This part holds, powers and cools a sputter target, Ø50.8 and 0.1 to 6 thick, in vacuum. It runs at 1200 V, with 480 W entering through the target. Sixty a year.

Datum, mm: its axis, z=0 where the magnet carrier's shoulder seats. The carrier has M50x1.5 up to z12, a Ø45.9 barrel with an O-ring at z24, and Ø45 magnets up to z59.4. Water at 3 bar flows round the magnets and must have no joint into the vacuum.

The target's seat is at z61.8. The magnets hold it by a steel foil on its back, and tweezers must lift it. An earthed shield comes down to z65.

An insulator Ø82, bore 54.1, sits at z8 with a 60x2 face seal and four Ø5.9 bushes on PCD 73 at 45°. An earthed ring above it has a Ø57 bore; keep 1.5 clear. A 4 mm spring contact enters from below at (0,35).

A cup turned from one piece of OFHC copper has no joint for water to leak through, and it carries both heat and current.

The face under the target is 2 mm thick. Water at 3 bar with vacuum above puts 0.4 MPa on it, so the bending stress is about 0.75 x 0.4 x 23² / 2² = 40 MPa. The 480 W cross it with a drop of only 1.5 K, and the magnets stay close to the target.

The outside is Ø54, which leaves the 1.5 mm gap to the earthed ring. The bore is Ø46 for the carrier's barrel. A taper behind the thread leads the O-ring in without cutting it.

A rim 1.5 mm high centres the target in a Ø51.2 seat and stays 1.7 mm under the lowest shield. Two notches through it let tweezers under the foil. They lie over the cup's wall, outside the water space.

The flange is Ø82 x 8 mm, with four Ø6 holes for the bushes and a Ø4 hole for the contact.

The part in CadQuery (millimetres):

```python
"""Cathode body. A closed copper cup, so that no seal lies between water and vacuum; gun seat for a 50.8 target"""

import math
import cadquery as cq

G18_PITCH = 0.907
G38_PITCH = 1.337
RELIEF = {0.75: 1.3, G18_PITCH: 1.5, 1: 2, G38_PITCH: 2, 1.5: 2.5}  # width of a thread's relief, by its pitch
CASE_TOP = 290
PLATE_RIM = 12
PLATE_T = 20
PLATE_TOP = CASE_TOP + PLATE_RIM
PLATE_UNDER = PLATE_TOP - PLATE_T
TARGET_D = 50.8
SEAT_RIM = 1.5
TWEEZER_NOTCH = (6, 23.5, 0.6)
CATHODE_D = 54
CATHODE_BORE = 46
CATHODE_FACE = 2
TARGET_SEAT = 26.8
CATHODE_FLANGE, CATHODE_FLANGE_T, INSULATOR_T, CATHODE_PCD = 82, 8, 7, 73
CATHODE_Z = PLATE_UNDER - INSULATOR_T - CATHODE_FLANGE_T
CATHODE_L = PLATE_TOP + TARGET_SEAT - CATHODE_Z
STUD_HOLE = 6
CATHODE_CONTACT, CONTACT_D = (0, 35), 4
PLUG_THREAD = 50
PLUG_THREAD_L = 12


def turned(*profile):
    """Revolves a profile of (diameter, z) about z."""
    return cq.Workplane("XZ").polyline([(d / 2, z) for d, z in profile]).close().revolve(360, (0, 0, 0), (0, 1, 0))


def threaded_bore(d, pitch, mouth, end):
    """The profile of an inside thread, from its mouth to the far side of the relief behind its end."""
    far = end + math.copysign(RELIEF[pitch], end - mouth)
    return [(d, mouth), (d, end), (d + 0.3, end), (d + 0.3, far)]


def tweezer_notches():
    """Through the seat's rim, and under the edge of the target's steel foil"""
    width, inner, depth = TWEEZER_NOTCH
    return (
        cq.Workplane("XY", origin=(0, 0, CATHODE_L + SEAT_RIM))
        .pushPoints([(0, side * (inner + 4)) for side in (-1, 1)])
        .rect(width, 8)
        .extrude(-SEAT_RIM - depth)
        .edges("|Z")
        .fillet(2)
    )


mouth = threaded_bore(PLUG_THREAD, 1.5, 0, PLUG_THREAD_L)
lead_in = mouth[-1][1]
body = turned(*mouth, (CATHODE_BORE + 2, lead_in), (CATHODE_BORE, lead_in + 3), (CATHODE_BORE, CATHODE_L - CATHODE_FACE), (0, CATHODE_L - CATHODE_FACE),
              (0, CATHODE_L), (TARGET_D + 0.4, CATHODE_L), (TARGET_D + 0.4, CATHODE_L + SEAT_RIM), (CATHODE_D, CATHODE_L + SEAT_RIM),
              (CATHODE_D, CATHODE_FLANGE_T), (CATHODE_FLANGE, CATHODE_FLANGE_T), (CATHODE_FLANGE, 0))

stud_holes = cq.Workplane("XY").polarArray(CATHODE_PCD / 2, 45, 360, 4).circle(STUD_HOLE / 2).extrude(CATHODE_FLANGE_T)
contact_hole = cq.Workplane("XY").center(*CATHODE_CONTACT).circle(CONTACT_D / 2).extrude(CATHODE_FLANGE_T)  # for a 4 mm lamella plug

result = body.cut(stud_holes).cut(contact_hole).cut(tweezer_notches())
```
